- Carries a hydraulic shock absorber at the end of an axis of a cutting machine. Four stop the bridge, two the carriage.
- Datum: a milled seat with two M8 threads, 32 mm apart across the travel.
- The absorber has an M14 x 1.5 body 65 mm long, a 17 mm lock nut behind and a head 12 mm across. The head's tip stands 35 mm in front of the line of threads.
- It must meet the bridge's shoe, whose edge lies 36 to 55 mm above the seat, or the carriage, which begins 40 mm above it.
- On the bridge's track a rib 3 mm high runs 28 mm beside the centre line, and the cover's folds pass 53 mm above the seat.
- In an overrun the ball nut's flange passes one of the carriage's two blocks, 27 mm beside the centre line and 17 to 79 mm above the seat.
- Load: the bridge coasts in with 40 J on a pair of absorbers, each with 14 mm of stroke.
- Oil mist and some damp, under covers.
- 360 a year.

Each absorber takes 20 J over 14 mm, so 1.4 kN on average. One block has to suit both axes, and that sets the height. With the absorber 42 mm above the seat, its 12 mm head meets the shoe's edge in full and the carriage with 8 mm. Higher would lengthen the lever.

The block is 30 mm long, with the screws in its middle. Tipping about its rear edge pulls each M8 with 1.4 kN x 42 / 15 / 2 = 2.0 kN, which is little for that size. The heads are sunk 34 mm deep, so 18 mm of steel lies under them and short screws will do.

A width of 50 mm leaves 3 mm to the rib and 2 mm to the ball nut's flange. The height of 52 mm leaves 1 mm under the cover's folds. The thinnest walls are the 1.5 mm between each counterbore and the absorber's thread, and the 1.5 mm between each counterbore and the block's side.

I mill it from mild steel, which holds the M14 thread over the full 30 mm. Under its covers, blackening is protection enough.

The part in build123d (millimetres):

```python
"""Stop block. Its absorber points to +y. The origin is on the seat, in the middle of the block's front edge; the line of threads is at y = -15."""

from build123d import *

Y = Vector(0, 1, 0)
Z = Vector(0, 0, 1)
SIDES = (1, -1)  # right, left
CLEAR = {3: 3.4, 4: 4.5, 5: 5.5, 6: 6.6, 8: 9, 10: 11, 12: 13.5}
COUNTERBORE = {4: 8, 5: 10, 6: 11, 8: 15}
STOP_W, STOP_L, STOP_H, STOP_SCREWS = 50, 30, 52, 32
BUFFER_D = 14
BUFFER_Z = 42


def block(x0, x1, y0, y1, z0, z1, mode=Mode.ADD):
    with Locations(((x0 + x1) / 2, (y0 + y1) / 2, (z0 + z1) / 2)):
        Box(abs(x1 - x0), abs(y1 - y0), abs(z1 - z0), mode=mode)


def boss(d, length, spots, along, mode=Mode.ADD):
    with Locations(*[Plane(spot, z_dir=along) for spot in spots]):
        Cylinder(d / 2, length, align=(Align.CENTER, Align.CENTER, Align.MIN), mode=mode)


def drill(d, depth, spots, along):
    boss(d, depth, spots, along, Mode.SUBTRACT)


def counterbore(m, depth, sink, spots, along):
    drill(CLEAR[m], depth, spots, along)
    drill(COUNTERBORE[m], sink, spots, along)


with BuildPart() as part:
    block(-STOP_W / 2, STOP_W / 2, -STOP_L, 0, 0, STOP_H)
    counterbore(8, STOP_H, STOP_H - 18, [(a * STOP_SCREWS / 2, -STOP_L / 2, STOP_H) for a in SIDES], -Z)
    drill(BUFFER_D, STOP_L, [(0, 0, BUFFER_Z)], -Y)

result = part.part
```
